- Function: hold a mower's blade motor upright and slide up and down by 36 mm to set the height of cut.
- Datum: the top of a metal plate that bolts on from below, on the motor's axis. The motor, 63 mm across (68 mm over its brush caps near the top) and 95 mm tall, must stand on that plate to cool.
- The plate has four holes for 3.5 mm screws on a 73 mm circle.
- Two fixed upright rods of 10 mm, 32 mm forward and 56 mm to each side. Their spacing varies by some tenths. With the carrier at its lowest, their free length runs from 65 to 145 mm above the datum.
- An M8 lifting screw, 63 mm forward.
- A felt ring of 82.5 mm bore, in a fixed hole of 89 mm, wipes the carrier between 25 and 64 mm above the datum.
- Moving weight 2.5 kg; blade torque 0.7 Nm at peak. Wet grass below.
- Quantity: 2,000 a year.

A smooth round body for the felt, two guides and a nut seat in one piece call for a moulding. PA6 with 30 % glass stays stiff beside a warm motor.

The body is a cup with 3 mm walls, 84 mm across at its foot and 86 mm at the top, which is half a degree of draft. It presses into the felt and clears the fixed hole. Its floor has a 65 mm opening, so the motor stands on the metal plate.

One ear, 42 mm long, takes a flanged bush at each end. Over both flanges it measures 44 mm, and 80 − 44 leaves the 36 mm of travel. The other ear has a slot of 12.2 × 10.2 mm, long toward the first, so it only stops rotation and forgives the rods' spacing.

A 3 mm plate at the top ties cup, ears and nut boss together, with ribs below. The boss takes a brass M8 insert 10 mm long.

The model, in CadQuery:

```python
"""Motor carrier. The motor's axis is z, the top of the metal plate (the brief's datum) lies at z = 20, and forward is -x."""

import math
import cadquery as cq

WALL, DRAFT, FINE_DRAFT = 3, 1, 0.5
INSERT_L, INSERT_HOLE, INSERT_BOSS = {3: 5, 4: 8, 5: 8, 8: 10}, {3: 4, 4: 5.6, 5: 6.4, 8: 9.6}, {3: 8, 4: 11, 5: 13, 8: 18}  # brass heat-set inserts
TAPPING_PILOT = 2.7
TAPPING_BOSS = 8
SIDES = (-1, 1)
GUIDE_BUSH_D = 12
BLADE_X = -83
CUP_D, CUP_Z, CUP_FLOOR_T, CUP_BORE, CUP_CIRCLE, CUP_TOP, EAR_Z, EAR_TOP = 86, 20, 4, 65, 73, 126, 86, 128
EAR_D, EAR_SLOT = 18.5, (12.2, 10.2)  # one ear is bushed; the other is slotted toward it and only keeps the carrier from turning
ROD_OFFSET = (-32, 56)
RODS = [(BLADE_X + ROD_OFFSET[0], s * ROD_OFFSET[1]) for s in SIDES]
SCREW_X = BLADE_X - 63
SCREW_M = 8
CENTRE = [(0, 0)]


def slope(angle):
    return math.tan(math.radians(angle))


def polar(radius, angle):
    return radius * math.cos(math.radians(angle)), radius * math.sin(math.radians(angle))


def hole_circle(diameter, count=4, start=45):
    return [polar(diameter / 2, start + 360 * k / count) for k in range(count)]


def shifted(points, x, y=0):
    return [(x + u, y + v) for u, v in points]


def level(z):
    return cq.Workplane("XY", origin=(0, 0, z))


def bosses(points, d, root, tip, draft=FINE_DRAFT):
    """Drafted round bosses, d across at the tip."""
    height = abs(tip - root)
    direction = cq.Vector(0, 0, 1 if tip > root else -1)
    cone = cq.Solid.makeCone(d / 2 + height * slope(draft), d / 2, height, cq.Vector(0, 0, 0), direction)
    return level(root).pushPoints(points).eachpoint(lambda loc: cone.moved(loc), True)


def rounds(points, d, z0, z1):
    return level(z0).pushPoints(points).circle(d / 2).extrude(z1 - z0)


def rib(start, end, root, tip, thickness=2.4):
    """A drafted rib between two points, of that thickness at its root."""
    a, b = cq.Vector(*start), cq.Vector(*end)
    side = (b - a).normalized().cross(cq.Vector(0, 0, thickness / 2))
    corners = [(p.x, p.y) for p in (a - side, b - side, b + side, a + side)]
    return level(root).polyline(corners).close().extrude(tip - root, taper=FINE_DRAFT)


CUP_SCREWS = hole_circle(CUP_CIRCLE, start=0)
EARS, NUT = shifted(RODS, -BLADE_X), (SCREW_X - BLADE_X, 0)
CUP_FOOT_D, CUP_FLOOR = CUP_D - 2 * (CUP_TOP - CUP_Z) * slope(FINE_DRAFT), CUP_Z + CUP_FLOOR_T
NUT_Z = CUP_TOP - INSERT_L[SCREW_M]

# the plate that ties cup, ears and nut together
plate = cq.Sketch().arc((0, 0), CUP_D / 2 + 2, 0, 360)
for point in (*EARS, NUT):
    plate = plate.arc(point, 11, 0, 360)
plate = plate.hull()

carrier = (
    bosses(CENTRE, CUP_FOOT_D, CUP_TOP, CUP_Z)
    .union(level(CUP_TOP).placeSketch(plate).extrude(-WALL))
    .union(bosses(EARS, EAR_D, CUP_TOP, EAR_Z))
    .union(rounds(EARS[:1], EAR_D, CUP_TOP, EAR_TOP))
    .union(bosses([NUT], INSERT_BOSS[SCREW_M], CUP_TOP, NUT_Z))
)
for ear in EARS:
    carrier = carrier.union(rib(ear, (0, 0), CUP_TOP - WALL, EAR_Z + 2, 3.4))

ear_slot = (
    cq.Workplane("XY", origin=(*EARS[1], EAR_Z))
    .slot2D(*EAR_SLOT, angle=90)
    .extrude(CUP_TOP - EAR_Z, taper=-FINE_DRAFT)
)

carrier = (
    carrier
    .union(rib((NUT[0] + 7, 0), (0, 0), CUP_TOP - WALL, NUT_Z + 1, WALL))
    .cut(bosses(CENTRE, CUP_FOOT_D - 2 * WALL, CUP_TOP, CUP_FLOOR))
    .union(bosses(CUP_SCREWS, TAPPING_BOSS - 0.6, CUP_FLOOR, CUP_Z + 13.5))
    .cut(bosses(CUP_SCREWS, TAPPING_PILOT, CUP_Z, CUP_Z + 11.5))
    .cut(bosses(CENTRE, CUP_BORE, CUP_FLOOR, CUP_Z, DRAFT))
    .cut(rounds(EARS[:1], GUIDE_BUSH_D, EAR_Z, EAR_TOP))
    .cut(ear_slot)
    .cut(rounds([NUT], INSERT_HOLE[SCREW_M], NUT_Z, CUP_TOP))
)

result = carrier
```
